- Carries the windings of a charger transformer and brings their ends to a circuit board. 4,000 a year.
- Datum: coil centre; z along the axis, board below.
- Core, ETD39: round leg 12.5 mm, window 30 mm across and 28.8 mm long, body 12.5 mm thick in x. It stands on the board at z -19.8.
- Windings and tape: inner radius 7.6, outer 12.7, at least 25 mm long.
- Board holes for 1 mm pins: x 15 at y ±3 and ±9 (mains side); x -15 at y ±9 (battery side).
- Winding ends, in sleeves, must reach the pins from inside the coil.
- The pins are soldered by hand or wave, and the coil runs warm. Flame class V0.

Solder heat at the pins and a warm coil rule out soft plastics; glass-filled PBT V0 stands both and moulds well in thin walls.

The tube is 15.2 mm outside with a 13 mm bore, so its wall is 1.1 mm. The bore widens by 0.15 mm in radius toward each end, as draft for two cores that meet in the middle. Cheeks of 29 mm hold the windings in and clear the core's window by 0.5 mm all round. Over the cheeks it is 28.2 mm long, 0.6 less than the window, and 25.8 mm stays for wire.

Pins can't stand under the core, so a rail lies at each side of it, beginning at x ±7. Each rail thickens downward to 2.8 mm, where knurled pins press into 0.99 mm holes. Mains and battery pins end up 30 mm apart.

A window through the lower cheek at each side, from the tube out to x 12.6, lets the sleeved ends drop straight to their pins. Two mould slides form the winding space.

CAD program (FreeCAD, mm):

```python
"""Bobbin."""

import math

import FreeCAD as App
import Part
from FreeCAD import Vector

BORE, TUBE_D, CHEEK_D, CHEEK_T, BOBBIN_L = 13, 15.2, 29, 1.2, 28.2  # ETD39 bobbin
PIN_X = 15
PIN_D = 1
PIN_GRIP = 2.8
PINS = [(PIN_X, y) for y in (-9, -3, 3, 9)] + [(-PIN_X, y) for y in (9, -9)]


def rectangle(x, length, width, z):
    x1, x2, y = x - length / 2, x + length / 2, width / 2
    return Part.makePolygon([
        Vector(x1, -y, z), Vector(x2, -y, z), Vector(x2, y, z), Vector(x1, y, z), Vector(x1, -y, z),
    ])


end = BOBBIN_L / 2
half = [(BORE / 2 + 0.15, end), (CHEEK_D / 2, end), (CHEEK_D / 2, end - 1), (TUBE_D / 2, end - CHEEK_T)]
outline = [(BORE / 2, 0)] + half + [(x, -z) for x, z in reversed(half)] + [(BORE / 2, 0)]
profile = Part.Face(Part.makePolygon([Vector(x, 0, z) for x, z in outline]))
bobbin = profile.revolve(Vector(0, 0, 0), Vector(0, 0, 1), 360)

# a pin rail at each side of the core, and a window for the leads
rail_h = PIN_GRIP - 1
inset = rail_h * math.tan(math.radians(2))
rails = []
for side in (-1, 1):
    plate = Part.Face(rectangle(side * (PIN_X - 3), 10, CHEEK_D, -end))
    rails.append(plate.extrude(Vector(0, 0, 1)))
    rails.append(Part.makeLoft([
        rectangle(side * PIN_X, 4, CHEEK_D, -end),
        rectangle(side * PIN_X, 4 - 2 * inset, CHEEK_D - 2 * inset, -end - rail_h),
    ], True, True))
bobbin = bobbin.multiFuse(rails).removeSplitter()

core = Part.makeCylinder(TUBE_D / 2 + 0.1, CHEEK_T, Vector(0, 0, -end))
for side in (-1, 1):
    window = Part.Face(rectangle(side * 9.8, 5.6, 17, -end)).extrude(Vector(0, 0, CHEEK_T))
    bobbin = bobbin.cut(window.cut(core))

for x, y in PINS:
    bobbin = bobbin.cut(Part.makeCylinder((PIN_D - 0.01) / 2, PIN_GRIP, Vector(x, y, 1 - end - PIN_GRIP)))

result = bobbin.removeSplitter()
Part.show(result)
```
